- Job: floor of a quadcopter's hub. It ties arms, legs, rails and boards together.
- Datum: hub centre, x right as seen from the front, y rearward, mm.
- M3 spacers: (±29.7, ±29.7), (±68, ±18.7), (±14, ±70).
- Arm clips, M3: (±42.1, ±61.2), (±36.1, ±67.2). Their M6 lock screws, each with a 7 mm retaining clip near its tip, pass at (±54.4, ±48.9).
- Leg lugs, M3: (±47, ±8.5), (±67, ±8.5). On top of the plate, a 6.35 mm aluminium doubler backs each lug's outer two screws.
- Rail hangers, 2.9 mm screws: (±22.5, ±79), (±37.5, ±79).
- Boards: M3 on a 30.5 square at the centre. Transmitter: M2 on a 20 square about (0, 52).
- Lead grommet for a 12 mm hole at (4, 29.5).
- Loads: 358 N down at each of the (±29.7, ±29.7) spacers in full thrust, and 402 N up at each arm clip, shared with an upper plate; 132 N up and 7.9 N m from each leg in a hard landing.
- The speed controller sheds heat into it. Outdoor use, low mass, 200 a year.

The plate has to join many scattered points, stay light and carry heat. Carbon sheet would be lighter, but it costs more and spreads heat less well. I choose 7075 aluminium, 1.9 mm thick, laser-cut flat and anodised. At 200 a year a stamping die has little to repay it.

The outline is 146 x 176 mm and follows the outermost screws. It leaves 4.4 mm of metal outside the leg lugs' holes and 3.4 mm outside the side spacers'. Windows under the arms and at the front take out metal where nothing is fastened. The middle stays whole, apart from the board screws, so that the heat has a path.

M3 holes are 3.2 mm. The lock screws get 8 mm holes, which pass their 7 mm clips with 0.5 mm all round. Outline and window corners have 2 mm radii against cracks. The legs' moment bends the thin sheet locally, so that area must be proven by a landing test.

CAD program (CadQuery, mm):

```python
"""Lower plate."""

from math import cos, radians, sin
import cadquery as cq

M2_CLEAR = 2.2
M3_CLEAR = 3.2
PLATE_T, PLATE_CORNER = 1.9, 2
TUBE_D = 16
HUB_QUARTER = [(73, 22), (66, 51), (44, 74), (42, 88), (22, 88), (18, 78)]
END_WINDOW = [(10, 38), (16, 46), (16, 57), (10, 63)]
ARM_WINDOW = [(52, 3.5), (57, 3.5), (59, 6.5), (65, 6.5)]
SMALL_GROMMET = (16, 12, 8)
SUPPLY_WAY = (4, 29.5)
SPACER_D = 6
END_SPACER = (14, 70)
ARMS = [(225, -1), (315, 1), (45, -1), (135, 1)]
ARM_FOLD = 45
PIVOT_R = 42
FOLD_STOP = (68, PIVOT_R * sin(radians(ARM_FOLD)) - (TUBE_D + SPACER_D) / 2)
CLIP_R = 73
CLIP_SCREWS = (13.5, 22)
FINGER_BARB = (-3.9, -7)
LOCK_HOLE = 8
LEG_X = 60
LUG_SCREWS = [(x, y) for x in (-13, 7) for y in (-8.5, 8.5)]
RAIL_X = 30
HANGER_Y = 79
HANGER_SCREW = 7.5
STACK = 30.5
TRANSMITTER_Y = 52
TRANSMITTER_HOLES = 20


def turned(point, angle):
    """A point of the plane, turned about the origin."""
    a = radians(angle)
    return (point[0] * cos(a) - point[1] * sin(a), point[0] * sin(a) + point[1] * cos(a))


def corners(x, y):
    return [(-x, -y), (x, -y), (x, y), (-x, y)]


def whole(quarter):
    """The outline that a quarter makes when mirrored about both axes."""
    half = quarter + [(-x, y) for x, y in reversed(quarter)]
    return half + [(-x, -y) for x, y in half]


def window(points, corner=PLATE_CORNER):
    """An outline or opening, with round corners."""
    return cq.Sketch().polygon([*points, points[0]]).vertices().fillet(corner).reset()


PIVOTS = [turned((PIVOT_R, 0), heading) for heading, _ in ARMS]
SPACERS = PIVOTS + corners(*FOLD_STOP) + corners(*END_SPACER)
CLIP_HOLES = [turned((CLIP_R, -way * n), heading) for heading, way in ARMS for n in CLIP_SCREWS]
LOCK_HOLES = [turned((CLIP_R, -way * FINGER_BARB[0]), heading) for heading, way in ARMS]
STACK_HOLES = corners(STACK / 2, STACK / 2)
HANGER_HOLES = [(x + side * HANGER_SCREW, y) for x, y in corners(RAIL_X, HANGER_Y) for side in (-1, 1)]
LUG_HOLES = [(side * (LEG_X + x), y) for side in (-1, 1) for x, y in LUG_SCREWS]
TRANSMITTER_SCREWS = [(x, TRANSMITTER_Y + y) for x, y in corners(TRANSMITTER_HOLES / 2, TRANSMITTER_HOLES / 2)]


def hub_blank():
    """What both hub plates share: the outline, the windows, and the holes of spacers and clips."""
    arm_window = ARM_WINDOW + [(x, -y) for x, y in reversed(ARM_WINDOW)]
    end_window = [(x, -y) for x, y in END_WINDOW] + [(-x, -y) for x, y in reversed(END_WINDOW)]
    windows = [window([turned(p, heading) for p in arm_window]) for heading, _ in ARMS]
    windows.append(window(end_window))
    return (
        cq.Workplane("XY")
        .placeSketch(window(whole(HUB_QUARTER)))
        .extrude(PLATE_T)
        .cut(cq.Workplane("XY").placeSketch(*windows).extrude(PLATE_T))
        .pushPoints(SPACERS + CLIP_HOLES)
        .circle(M3_CLEAR / 2)
        .cutBlind(PLATE_T)
    )


plate = (
    hub_blank()
    .pushPoints(LOCK_HOLES)
    .circle(LOCK_HOLE / 2)
    .cutBlind(PLATE_T)
    .pushPoints([SUPPLY_WAY])
    .circle(SMALL_GROMMET[1] / 2)
    .cutBlind(PLATE_T)
    .pushPoints(STACK_HOLES + HANGER_HOLES + LUG_HOLES)
    .circle(M3_CLEAR / 2)
    .cutBlind(PLATE_T)
    .pushPoints(TRANSMITTER_SCREWS)
    .circle(M2_CLEAR / 2)
    .cutBlind(PLATE_T)
)

result = plate
```
